This is the outer shell half of a toy dinosaur's right thigh, 50,000 a year; positions are (aft, up) in mm from the hip axis, and depths run from the seam with the inner half. That half brings 2.6 x 8 screws through 5.6 mm nests at (-18, -42), (14, -29.5), (33, 14) and (-21, 40), of which the lower two also hold the shin, up to 18.4 deep where it comes out and with 5.8 mm holes for them, against 14 N and falls; half of a 6 x 20 mm centring spring lies crosswise 24 mm from the axis, 18 degrees forward of upright, in the window of the torso's hip pivot, a 2.5 mm plate centred on the seam, about which the leg swings 12 degrees each way. Outside, an armour panel's 5.4 mm posts enter 9 mm at (-40.5, 0) and (13, 41), screwed from within, and a 60 mm light sits on the hip at depth 28, with 3 mm pegs 22 mm fore and aft, a 5.4 mm centre post entering 3 mm, and a 28 mm board inside with four lamps at radius 10 on the diagonals and a 1.6 mm notch on top.

ABS takes the knocks and moulds with a gloss. The half draws straight off the seam, so its 1.8 mm wall leans by 2.5 degrees and every boss and pocket points the same way.

Four 5.4 mm posts with 2.05 mm pilots take the closing screws. They are held to about 13 mm long, and the inner half's wells come to meet them. The lower two pass through the shin's holes with up to 0.2 mm all round, so the closing screws also hold the shin. The edge is cut away 18.6 mm deep where the shin comes out. If the posts met the wall in sharp corners, a fall could start a crack there, so a radius of at least 0.5 mm runs round all four roots and the spring pocket's. At (14, -29.5) the edge of the flat side crosses the root. There the radius runs out on a low cone, which thickens the wall by up to 0.5 mm and meets it at a blunt angle.

For the armour there are two outside wells, each with a 1.6 mm floor for the screw. At the hip a 7.6 mm boss leaves a 1.2 mm floor, so one screw draws light, wall and board together. Four 5 mm holes let the lamps through, and a rib in the board's notch keeps them lined up. The spring lies in a ribbed pocket with 0.15 mm beside it and a ramp at its mouth.

The model, in build123d:

```python
"""Right thigh outer. X runs aft and Y up from the floor; the hip's axis stands at (5, 151), and the seam lies at Z = 0.
It is drawn toward +Z and mirrored at the end, so the finished half lies toward -Z."""

import math
from collections import namedtuple
from functools import cache
from build123d import *

Form = namedtuple("Form", "width shoulder corners taper", defaults=[(0, 0, 0, 0)])
WALL = 1.8
SEAM_DRAFT = 2.5
DRAFT = 0.6  # ribs, bosses and bores
PLAY = 0.2
LEAD_IN = 0.4  # chamfers on nests, pockets and pegs
CORNER_R, ROOT_R = WALL / 2, 0.5  # inside corners: where walls meet, and at the root of a rib or boss


def slope(degrees):
    return math.tan(math.radians(degrees))


def polar(centre, radius, degrees):
    return (centre[0] + radius * math.cos(math.radians(degrees)), centre[1] + radius * math.sin(math.radians(degrees)))


def around(points):
    return zip([points[-1], *points[:-1]], points, [*points[1:], points[0]])


def moved_in(points, gap):
    """An anticlockwise outline with every side moved inward by gap."""
    out = []
    for before, here, after in around(points):
        a, b = (here - before).normalized(), (after - here).normalized()
        out.append(here + Vector(-a.Y - b.Y, a.X + b.X) * (gap / (1 + a.dot(b))))
    return out


def eased(points, roundings):
    """Spline poles for an outline: a rounded corner gets one more pole on each side."""
    out = []
    for (before, here, after), r in zip(around(points), roundings):
        step = lambda to: here + (to - here) * min(r / (to - here).length, 0.36)
        out += [step(before), here, step(after)] if r else [here]
    return out


@cache
def skin(form, inset=0.0):
    """The solid of a Form: a drafted wall from the seam, then a shoulder that is lofted in cubic patches to the flat of its side.
    inset moves the surface inward, and runs it a little past the seam."""
    roundings = [c[4] for c in form.corners]
    lean = [c[5] for c in form.corners for _ in range(3 if c[4] else 1)]
    rim = eased([Vector(c[:2]) for c in form.corners], roundings)
    flat = moved_in(eased([Vector(c[2:4]) for c in form.corners], roundings), inset / 2)
    x0, y0, along_x, along_y = form.taper
    low, high = form.width - form.shoulder, form.width - inset
    knee = low + 0.68 * (high - low)
    wall = lambda z: moved_in(rim, inset + z * slope(SEAM_DRAFT))
    nets = [wall(low), wall(knee), [p + (q - p) * k for p, q, k in zip(wall(knee), flat, lean)], flat]

    def arcs(poles, z):
        lifted = [Vector(p.X, p.Y, z * (1 + (along_x * (p.X - x0) + along_y * (p.Y - y0)) / form.width)) for p in poles]
        thirds = [(a + (b - a) / 3, b + (a - b) / 3) for _, a, b in around(lifted)]
        return [[(before[1] + here[0]) / 2, *here, (here[1] + after[0]) / 2] for before, here, after in around(thirds)]

    start = -0.5 if inset and inset > -0.5 else 0
    sections = [arcs(wall(start), start), *map(arcs, nets, (low, knee, high - 0.04 * (high - low), high))]
    sides = [Face.make_bezier_surface(rows) for band in (sections[:2], sections[1:]) for rows in zip(*band)]
    ends = [Face(Wire([Edge.make_bezier(*arc) for arc in section])) for section in (sections[0], sections[-1])]
    return Solid(Shell([*ends, *sides]))


def outline(corners, z=0.0, inset=0.0):
    """A closed wire through corners (x, y) or (x, y, radius)."""
    points = [Vector(c[0], c[1], z) for c in corners]
    if sum(a.cross(b).Z for _, a, b in around(points)) < 0:
        return outline(corners[::-1], z, inset)
    runs = []
    for (before, here, after), corner in zip(around(moved_in(points, inset)), corners):
        a, b = (before - here).normalized(), (after - here).normalized()
        if len(corner) < 3:
            runs.append([here])
            continue
        r, half = max(corner[2] + inset * math.copysign(1, a.cross(b).Z), 0.2), math.acos(a.dot(b)) / 2
        reach = min(r / math.tan(half), 0.48 * (before - here).length, 0.48 * (after - here).length)
        runs.append([here + a * reach, here + (a + b).normalized() * (reach * (1 - math.sin(half)) / math.cos(half)), here + b * reach])
    edges = []
    for _, run, after in around(runs):
        if len(run) == 3:
            edges.append(Edge.make_three_point_arc(*run))
        edges.append(Edge.make_line(run[-1], after[0]))
    return Wire(edges)


def slab(corners, z0, z1, draft=0.0, inset=0.0):
    """An outline drawn from z0 to z1, narrowing by the draft as it goes."""
    if not draft:
        return Solid.extrude(Face(outline(corners, z0, inset)), (0, 0, z1 - z0))
    return Solid.make_loft([outline(corners, z0, inset), outline(corners, z1, inset + abs(z1 - z0) * slope(draft))], ruled=True)


def peg(at, d, z0, z1, draft=0.0):
    """A round of diameter d at z0, narrowing by the draft toward z1."""
    plane = Plane((at[0], at[1], z0), (1, 0, 0), (0, 0, 1 if z1 > z0 else -1))
    if not draft:
        return Solid.make_cylinder(d / 2, abs(z1 - z0), plane)
    return Solid.make_cone(d / 2, d / 2 - abs(z1 - z0) * slope(draft), abs(z1 - z0), plane)


def rect(x0, x1, y0, y1, r=0):
    return [(x, y, r)[: 3 if r else 2] for x, y in ((x0, y0), (x1, y0), (x1, y1), (x0, y1))]


def turned(at, profile):
    """A solid of revolution about Z through at, from a closed profile of (radius, z) or (radius, z, rounding)."""
    return Solid.revolve(Plane.XZ * Face(outline(profile)), 360, Axis.Z).translate((at[0], at[1], 0))


def stroke(points, width):
    """The outline of a band along a line of points."""
    line = [Vector(p) for p in points]
    ways = [(b - a).normalized() for a, b in zip(line, line[1:])]
    across = [Vector(-a.Y - b.Y, a.X + b.X) * (width / 2 / (1 + a.dot(b))) for a, b in zip([ways[0], *ways], [*ways, ways[-1]])]
    return [(p.X, p.Y) for p in (*(p - n for p, n in zip(line, across)), *[p + n for p, n in zip(line, across)][::-1])]


def turn(points, centre, degrees):
    """Points that are given from a centre, turned about it."""
    c, s = math.cos(math.radians(degrees)), math.sin(math.radians(degrees))
    return [(centre[0] + p[0] * c - p[1] * s, centre[1] + p[0] * s + p[1] * c, *p[2:]) for p in points]


PILOT = 2.05
CLEAR_HOLE = 2.9
SMALL_SCREW_L = 6
SMALL_PILOT = 1.6
SMALL_CLEAR_HOLE = 2.3
POST_MOST = 13
POST_D, WELL_D, WELL_BORE, WELL_FLOOR = 5.4, 8.4, 5.6, 1.6
NEST = 1  # a post's tip sits this deep in the well opposite, and sets the halves to each other
SEAT = NEST + WELL_FLOOR  # of a closing screw's head, from the seam
PANEL_POST = 9  # length of the posts under armour
RIB = 1.2  # at the tip
WEB_T = 2.6
WEB_PEG = 4
FAR = 60  # past the side of any shell


def height(forms, at, inset=0.0):
    """How far from the seam the skin of these Forms lies at a place."""
    ray = Axis((at[0], at[1], 0), (0, 0, 1))
    return max(p.Z for form in forms for p, _ in shape(form, inset).find_intersection_points(ray))


@cache
def shape(form, inset=0.0):
    if isinstance(form, Form):
        return skin(form, inset)
    radius = form.radius - inset
    return Solid.make_sphere(radius, Plane.XY.shift_origin(form.centre), math.degrees(math.asin(-0.5 / radius)) if inset and inset > -0.5 else 0, 90)


def post(at, tip, d=POST_D, root=FAR):
    """A boss that grows from its tip toward the wall."""
    return peg(at, d, tip, root, -DRAFT)


def footed_post(at, tip, flat):
    """A post for a place where the edge of the flat side crosses its root: the root's radius is turned with it, and runs out on a low cone into the wall.
    flat is the depth of the wall's inside."""
    start, wide = flat - ROOT_R, 5 * ROOT_R
    r, end = POST_D / 2 + (start - tip) * slope(DRAFT), start + wide * slope(15)
    return turned(at, [(0, tip), (POST_D / 2, tip), (r, start, ROOT_R), (r + wide, end), (0, end)])


def pilot(at, tip, floor, d=PILOT):
    """The cored hole in a post."""
    return peg(at, d, tip - 0.2, floor, DRAFT)


def well_bore(at, seat, nest=False, hole=CLEAR_HOLE):
    """What is cored from a screw's well: the way for the head, the hole in the floor, and the nest for the post."""
    under, top = seat - WELL_FLOOR, WELL_BORE / 2 + (FAR - seat) * slope(DRAFT)
    mouth = (WELL_BORE if nest else hole) / 2
    rim, flare = under - NEST, mouth + LEAD_IN + 0.05
    below = [(0, under - 2), *([(flare, under - 2), (flare, rim - 0.05), (mouth, rim + LEAD_IN), (mouth, under), (hole / 2, under)] if nest else [(mouth, under - 2)])]
    return turned(at, [*below, (hole / 2, seat), (WELL_BORE / 2, seat), (top, FAR), (0, FAR)])


def rib(start, end, tip, thick=RIB):
    """A wall that grows from its tip toward the shell."""
    return slab(stroke([start, end], thick), tip, FAR, -DRAFT)


def joined(first, *others, r=CORNER_R):
    """Ribs and bosses that meet, as one, with a radius up each corner between them."""
    with BuildPart() as whole:
        add(first)
        for other in others:
            add(other)
            fillet([edge for edge in whole.edges(Select.NEW) if edge.length > FAR / 3], r)
    return whole.part


def notch(corners, depth, grow=0.0):
    """An opening that is cut into the seam."""
    return slab(corners, -1, depth + grow, SEAM_DRAFT, -grow - slope(SEAM_DRAFT))


def window(corners, draft=1.0):
    """What an opening through the side takes away."""
    return slab(corners, -1, FAR, -draft)


def relief(form, corners, high, z0=-1.0):
    """A raised panel on a Form."""
    return skin(form, -high) & slab(corners, z0, FAR, 1)


def hollow(forms, inside=(), outside=(), wall=WALL, blended=()):
    """A half shell: its Forms and the reliefs outside, less the room that its bosses and ribs leave. Those that are blended have a radius at their root."""
    with BuildPart() as room:
        for form in forms:
            add(shape(form, wall))
        for feature in blended:
            add(feature, mode=Mode.SUBTRACT)
            root = [edge for edge in room.edges(Select.NEW) if edge.center().Z > 0]
            try:
                fillet(root, ROOT_R)
            except ValueError:
                fillet(root, 1.2 * ROOT_R)  # a little more may roll where the usual radius doesn't; if not, the program stops here
        for feature in inside:
            add(feature, mode=Mode.SUBTRACT)
    with BuildPart() as shell:
        for solid in (*map(shape, forms), *outside):
            add(solid)
        add(room.part, mode=Mode.SUBTRACT)
    return shell.part


@cache
def meeting(forms, at):
    """Posts are kept short, so a well reaches this far past the seam to meet its post."""
    return max(0, round(height(forms, at) - POST_MOST))


def closing(forms, places, wells, small=()):
    """For the screws that close two halves: the bosses, what of them passes the seam, and the holes.
    One half has wells, the other posts; forms is the half with the posts. small: more places, for small screws."""
    meets = [(at, meeting(forms, at)) for at in (*places, *small)]
    if wells:
        holes = [well_bore(at, SEAT - z, True, SMALL_CLEAR_HOLE if at in small else CLEAR_HOLE) for at, z in meets]
        return [post(at, -z, WELL_D) if z else post(at, -0.6, WELL_D) for at, z in meets], [post(at, -z, WELL_D, 0) for at, z in meets if z], holes
    holes = [pilot(at, z - NEST, max(height(forms, at, WALL) - 0.3, SMALL_SCREW_L - SEAT + 0.55), SMALL_PILOT if at in small else PILOT) for at, z in meets]
    return [post(at, z - NEST) for at, z in meets], [post(at, -NEST, root=0) for at, z in meets if not z], holes


def finished(shell, tips, cuts, notches=(), pegs=()):
    """A shell with the bosses that pass its seam, its holes, its openings, and the pegs for its trim."""
    with BuildPart() as half:
        add(shell)
        if tips:
            add(tips)
        for tools in (cuts, [notch(*n) for n in notches]):
            if tools:
                add(tools, mode=Mode.SUBTRACT)
        for at in pegs:
            add([post(at, LEAD_IN - WEB_T / 2, WEB_PEG, WEB_T), peg(at, WEB_PEG, LEAD_IN - WEB_T / 2, -WEB_T / 2, 45)])
    return half.part


@cache
def panel_seat(form, at):
    """Where the post of an armour panel ends, in its well in the shell."""
    return round(height([form], at) - PANEL_POST)


def panel_wells(form, places):
    """The bosses and holes in a shell for the screws that hold its armour from inside."""
    seats = [(at, panel_seat(form, at)) for at in places]
    return [post(at, z - WELL_FLOOR, WELL_D) for at, z in seats], [well_bore(at, z) for at, z in seats]


LEG_X = 67
HIP = (5, 151)
LEG_SWING = 12
TORSO = Form(44, 40, (
    (-80, 134, -52, 156, 10, 0.35), (-56, 119, -40, 142, 0, 0.35), (-28, 104, -20, 128, 12, 0.3), (32, 103, 22, 126, 14, 0.3), (85, 120, 48, 138, 0, 0.45),
    (172, 144, 66, 155, 8, 0.7), (172, 184, 66, 176, 8, 0.7), (100, 207, 48, 195, 0, 0.5), (52, 232, 26, 209, 0, 0.45), (5, 241, -4, 219, 0, 0.35),
    (-36, 246, -36, 225, 0, 0.3),
    (-62, 253, -56, 228, 0, 0.35), (-86, 256, -74, 228, 9, 0.35), (-93, 200, -74, 203, 0, 0.15), (-96, 170, -66, 178, 10, 0.3)))
THIGH_RIM = (
    (-19, 86, -7, 108, 7, 0.55), (-2, 88, 1, 108, 6, 0.5), (14, 107, 12, 116, 0, 0.3), (40, 116, 31, 122, 8, 0.3), (51, 150, 42, 150, 0, 0.4),
    (44, 185, 34, 177, 0, 0.4),
    (16, 203, 12, 189, 0, 0.4), (-22, 202, -13, 188, 11, 0.4), (-33, 178, -23, 172, 0, 0.45), (-44, 146, -30, 148, 12, 0.55), (-34, 112, -18, 123, 0, 0.55))
THIGH_OUT, THIGH_IN = Form(28, 22, THIGH_RIM), Form(21, 13, THIGH_RIM)
SHIN = Form(15.5, 10, (
    (38, 30, 41, 37, 0, 0.4), (57, 33, 52, 39, 0, 0.4), (57, 54, 51, 52, 0, 0.4), (49, 72, 43, 70, 0, 0.4), (48, 91, 41, 88, 6, 0.4),
    (34, 107, 28, 104, 8, 0.4), (32, 142, 26, 136, 6, 0.4),
    (-26, 134, -19, 128, 6, 0.4), (-23, 101, -16, 105, 6, 0.4), (-6, 86, 1, 90, 0, 0.4), (2, 73, 10, 77, 6, 0.4), (20, 62, 24, 67, 0, 0.4),
    (32, 46, 37, 49, 0, 0.4)), (0, 85, 0, 0.08))
LINK_ANGLE = 198
KNEE_SCREWS = [(-13, 109), (19, 121.5)]  # the thigh's lower screws, whose bosses carry the shin
THIGH_SCREWS = [*KNEE_SCREWS, (38, 165), (-16, 191)]
THIGH_ARMOUR_SCREWS = [(-35.5, 151), (18, 192)]
KNEE_PAD = [(-44, 184), (-32, 182, 3), (-29.5, 177), (-22.5, 188, 14), (-8, 197.5, 4), (-4.5, 210), (-40, 210)]
KNEE_GAP = [(-12, 80), (44, 100), (37, 121), (27, 119), (19, 116), (8, 108.5), (-7, 95.5), (-12, 93)]  # the shin comes out here
KNEE_BRACE = [(9, 113, 2), (27, 121, 2), (27, 130, 3), (9, 130, 3)]
THIGH_NOTCHES = [(KNEE_GAP, SHIN.width + 3.1)]
HIP_TUBE_D = 22
HIP_FLANGE_T = 2.5
HIP_TAB_HALF = 15.5
HIP_SPRING_R, HIP_SPRING_L, HIP_SPRING_D = 24, 20, 6
HIP_TURN = LINK_ANGLE - 180  # how far the hip pivot, and the spring in its window, lean forward of upright
HIP_STOPS = [turn(rect(s * (HIP_TAB_HALF + 0.05), s * (HIP_TAB_HALF + 2.2), 17, 23, 0.4), HIP, HIP_TURN - s * LEG_SWING) for s in (1, -1)]
HIP_STOP_WEBS = [[[(52, 175)]], [[(-47, 157)], [(-32, 143), (-46, 140)]]]  # from each stop to the wall; the last bends round the armour's screw
LAMP_R, LAMP_HOLE = 10, 5  # four lamps on this radius shine through the wall
LAMP_POST, LAMP_FLOOR = 3, 1.2  # the cap's post goes in this deep, and stands on this floor
LAMP_KEY = (11.2, 14.5)  # a rib between these radii lies in a notch of the board, and keeps the lamps behind their holes
BOARD_T = 1.6
BEZEL_PEG_R = 22


def lamp_seat(at, face):
    """The boss, key and holes for a lamp board inside a wall and its lens outside."""
    seat = face - LAMP_POST - LAMP_FLOOR
    return [post(at, seat, 7.6), rib(*(polar(at, r, 90) for r in LAMP_KEY), seat - BOARD_T - 0.4)], [well_bore(at, face - LAMP_POST),
        *(peg(polar(at, LAMP_R, a), LAMP_HOLE, face - 2.5, FAR) for a in range(45, 360, 90))]


def hip_stop(s, stop, webs):
    """The block that ends a leg's swing one way, with its webs."""
    root = turn([(s * (HIP_TAB_HALF + 1.3), 20)], HIP, HIP_TURN - s * LEG_SWING)
    return joined(slab(stop, -HIP_FLANGE_T / 2, FAR, -DRAFT), *(slab([(*c, 5) for c in stroke(root + way, RIB)], 0.5, FAR, -DRAFT) for way in webs))


@cache
def thigh(inner):
    form = THIGH_IN if inner else THIGH_OUT
    roots, tips, holes = closing((THIGH_OUT,), THIGH_SCREWS, inner)
    bosses, bores = panel_wells(form, THIGH_ARMOUR_SCREWS)
    tip, long, wide = HIP_FLANGE_T / 2 + PLAY, HIP_SPRING_L / 2, HIP_SPRING_D / 2 + 0.15
    pocket = turn(rect(-long, long, HIP_SPRING_R - wide, HIP_SPRING_R + wide), HIP, HIP_TURN)  # for the spring: a ramp at its mouth, and a rib for a floor
    with BuildPart() as room:
        add(slab([(*corner, CORNER_R) for corner in pocket], 0, form.width - WALL, DRAFT))
        add(rib(*turn([(-long - 1, HIP_SPRING_R), (long + 1, HIP_SPRING_R)], HIP, HIP_TURN), wide + 0.1), mode=Mode.SUBTRACT)
        fillet([edge for edge in room.edges(Select.NEW) if edge.bounding_box().size.Z > 1], ROOT_R + 0.1)
        fillet(room.edges().group_by(Axis.Z)[-1], ROOT_R)
        add(slab(pocket, tip - LEAD_IN, tip + 2 * LEAD_IN, 45, -2 * LEAD_IN))
    roots += [slab([(*corner, CORNER_R) for corner in pocket], tip, FAR, -DRAFT, -RIB - PLAY)]
    holes += [*bores, room.part]
    trim = [relief(form, KNEE_PAD, 1.6)]
    if inner:
        roots += [post(HIP, tip, HIP_TUBE_D + 3), *map(hip_stop, (1, -1), HIP_STOPS, HIP_STOP_WEBS)]
        tips += [slab(stop, -HIP_FLANGE_T / 2, 0, -DRAFT) for stop in HIP_STOPS]
        trim += [peg(HIP, HIP_TUBE_D + 5, form.width - 1, LEG_X - TORSO.width - PLAY, 5), relief(form, KNEE_BRACE, 0.9, 12)]
        holes += [peg(HIP, HIP_TUBE_D + 0.35, 0, FAR, DRAFT), window(KNEE_GAP)]
    else:
        seat, openings = lamp_seat(HIP, form.width)
        crossed = KNEE_SCREWS[1]  # the edge of the flat side crosses this post's root
        roots.pop(THIGH_SCREWS.index(crossed))
        bosses += [*seat, footed_post(crossed, meeting((form,), crossed) - NEST, form.width - WALL)]
        holes += [*openings, *(peg(polar(HIP, BEZEL_PEG_R, a), 3.2, form.width - 2.5, FAR) for a in (0, 180))]
    return finished(hollow([form], bosses, trim, blended=roots), tips, holes, [] if inner else THIGH_NOTCHES)


part = thigh(False)

result = part.mirror(Plane.XY)
```
